The rear half of a pyrheliometer houses its detector, dryer and socket. Datum: the joint with the front tube, distances rearward.

- Front tube: 56 mm outside, 32 mm bore 12 mm deep with an O-ring lead-in; four M3 threads, 20 mm to each side and 7 mm above and below the axis; 3 mm dowel hole 21 mm below it.
- Thermopile: capsule 16 mm across, 8 mm long, on the axis, its front level with the datum.
- Dryer: enters from the rear, 7 mm above the axis. M20 x 1.5 plug, 11 mm long, with a 17 x 2 mm O-ring next to its head; an 11.8 mm canister reaches 17 mm in. It must dry the air in front of the thermopile too.
- Signal socket: M12 x 1, thread 5 mm long, flange 18 mm, pointing down and back so that rain runs off.

Sealed, outdoors, -40 to +50 degrees C; no load but handling. 300 a year.

Dryer, socket and detector all need room behind one round joint, so I turn the body, 56 mm across, from 6061, then mill and drill the rest from the dowel's hole. That keeps the socket underneath. It is anodised.

A 31.95 mm spigot, 11 mm long, centres it in the tube, with a groove for an O-ring of 1.5 mm cord. Inside, the thermopile stands in a 16.25 mm seat whose floor is 8 mm behind the joint.

Behind the joint the body is 47 mm long. M3 x 30 screws enter from the tail through 6 mm holes, clamp 24 mm of metal and reach 6 mm into the tube.

The dryer's thread ends 15 mm in. At its mouth a 20.5 mm seat with a 30 degree lead-in takes the O-ring. A 3 mm vent, 10.2 mm above the axis, passes outside the thermopile and carries dry air forward.

A 45 degree facet seats the socket, and a 5 mm hole brings its lead to the axis.

The model, in build123d:

```python
"""Detector body. Its spigot centres it in the front tube, a dowel keeps its socket underneath, and four screws from the tail hold it.

The joint with the front tube lies at z = -52; z points forward, to the sun, and y up.
"""

import math
from build123d import *

PITCH = {2: 0.4, 2.5: 0.45, 3: 0.5, 4: 0.7, 5: 0.8, 6: 1, 10: 1.5, 12: 1, 20: 1.5}
CLEAR = {2: 2.4, 2.5: 2.9, 3: 3.4, 4: 4.5, 5: 5.5, 6: 6.6, 8: 9}
COUNTERBORE = {3: (6, 3.2), 4: (7.5, 4.4)}
THREAD_DEPTH = {2: 4.5, 2.5: 7, 3: 8, 4: 10, 5: 10}
FIT = 0.05  # play of a spigot in its bore
LEAD = 0.5  # lead-in chamfer
SEAL_LEAD, SEAL_LEAD_ANGLE = 1.5, 30  # lead-in of a small bore; its mouth is 0.7 or more wider than the O-ring that enters it
GROOVE_DEPTH = 1.5
THIN_DEPTH = 1.15
THIN_WIDTH = 2.1
DOWEL = 3
DOWEL_DEPTH = 4.5
DRAFT = 1


def corners(x, y, middle=(0, 0)):
    return [(middle[0] + i * x, middle[1] + j * y) for i, j in ((1, 1), (-1, 1), (-1, -1), (1, -1))]


TUBE_JOINT = -52
TAIL_D = 56
TAIL_END = -99
TAIL_CHAMFER = 5
FACET_AT = (-17, -88)
KNOB_OFFSET = 7
SEAM = 0.3
TAIL_SPIGOT_D, TAIL_SPIGOT, TAIL_GROOVE_AT, TAIL_BORE, TAIL_BORE_TO = 32, 11, 3, 24, -58
TAIL_SCREWS, TAIL_SCREW_GRIP, TAIL_DOWEL = corners(20, 7), 24, (0, -21)
KNOB_GROOVE_D = 17.5
KNOB_GROOVE_TO = 5
KNOB_SEAT_D = KNOB_GROOVE_D + 2 * GROOVE_DEPTH
KNOB_THREAD = 20
DRYER_DEPTH = 15
SCOPE_SOCKET = 12
SCOPE_SOCKET_DEPTH = 7
SCOPE_LEAD_HOLE = 5
CELL_SEAT_D = 16.25
CELL_SEAT = 2
VENT_D = 3
VENT_AT = 10.2
UP = (0, 0, 1)
RIGHT = (1, 0, 0)
UNDER = (Align.CENTER, Align.CENTER, Align.MAX)


def half_section(*steps):
    """Half the section of a round piece, from (diameter, z) corners. A third size chamfers the corner; a negative one rounds it."""
    with BuildSketch(Plane.XZ) as section:
        Polygon(*[(step[0] / 2, step[1]) for step in steps], align=None)
        for d, z, size in (step for step in steps if len(step) == 3):
            corner = section.vertices().sort_by_distance((d / 2, z, 0))[0]
            chamfer(corner, size) if size > 0 else fillet(corner, -size)
    return section.sketch


def top(z, points=((0, 0),)):
    return [Pos(x, y, z) for x, y in points]


def underside(z, points=((0, 0),)):
    return [Pos(x, y, z) * Rot(180, 0, 0) for x, y in points]


def hole(places, d, depth):
    with Locations(*places):
        Cylinder(d / 2, depth, align=UNDER, mode=Mode.SUBTRACT)


def tapped(places, d, depth=None):
    depth = depth or THREAD_DEPTH[d]
    hole(places, d, depth)
    hole(places, d - PITCH[d], depth + 1.6 * PITCH[d])


def reamed(places, d, depth):
    hole(places, d, depth)
    hole(places, d - 0.2, depth + 0.6)


def lean(height, angle=DRAFT):
    return height * math.tan(math.radians(angle))


def seal_lead(bore, z, inward):
    """The corners of an O-ring's lead-in, from the mouth at z into the bore; inward is 1 or -1 along z."""
    return [(bore + 2 * lean(SEAL_LEAD, SEAL_LEAD_ANGLE), z), (bore, z + inward * SEAL_LEAD)]


FACET = Location(Plane((0, *FACET_AT), RIGHT, (0, -1, -1)))

spigot, root, low, end = TAIL_SPIGOT_D - FIT, TAIL_SPIGOT_D - 2 * THIN_DEPTH, TUBE_JOINT + TAIL_GROOVE_AT, TUBE_JOINT + TAIL_SPIGOT
with BuildPart() as body:
    revolve(half_section((0, TAIL_END), (TAIL_D, TAIL_END, TAIL_CHAMFER), (TAIL_D, TUBE_JOINT, SEAM), (spigot, TUBE_JOINT), (spigot, low), (root, low), (root, low + THIN_WIDTH),
                         (spigot, low + THIN_WIDTH), (spigot, end, LEAD), (TAIL_BORE, end), (TAIL_BORE, TAIL_BORE_TO), (0, TAIL_BORE_TO)))
    hole(top(TUBE_JOINT, TAIL_SCREWS), CLEAR[3], TAIL_SCREW_GRIP)
    hole(underside(TAIL_END, TAIL_SCREWS), COUNTERBORE[3][0], TUBE_JOINT - TAIL_SCREW_GRIP - TAIL_END)
    reamed(top(TUBE_JOINT, [TAIL_DOWEL]), DOWEL, DOWEL_DEPTH)
    hole(top(TAIL_BORE_TO), CELL_SEAT_D, CELL_SEAT)
    split(bisect_by=Plane(FACET), keep=Keep.BOTTOM)
    tapped(underside(TAIL_END, [(0, KNOB_OFFSET)]), KNOB_THREAD, DRYER_DEPTH)
    seat = half_section((0, TAIL_END), *seal_lead(KNOB_SEAT_D, TAIL_END, 1), (KNOB_SEAT_D, TAIL_END + KNOB_GROOVE_TO), (0, TAIL_END + KNOB_GROOVE_TO))
    revolve(Pos(0, KNOB_OFFSET) * seat, Axis((0, KNOB_OFFSET, 0), UP), mode=Mode.SUBTRACT)
    hole(underside(TAIL_END, [(0, VENT_AT)]), VENT_D, TAIL_BORE_TO - TAIL_END)
    tapped([FACET], SCOPE_SOCKET, SCOPE_SOCKET_DEPTH)
    hole([FACET], SCOPE_LEAD_HOLE, -FACET_AT[0] * math.sqrt(2) + 3)
    hole(top(TAIL_BORE_TO), SCOPE_LEAD_HOLE + 3, TAIL_BORE_TO - TAIL_END - DRYER_DEPTH)

result = body.part
```
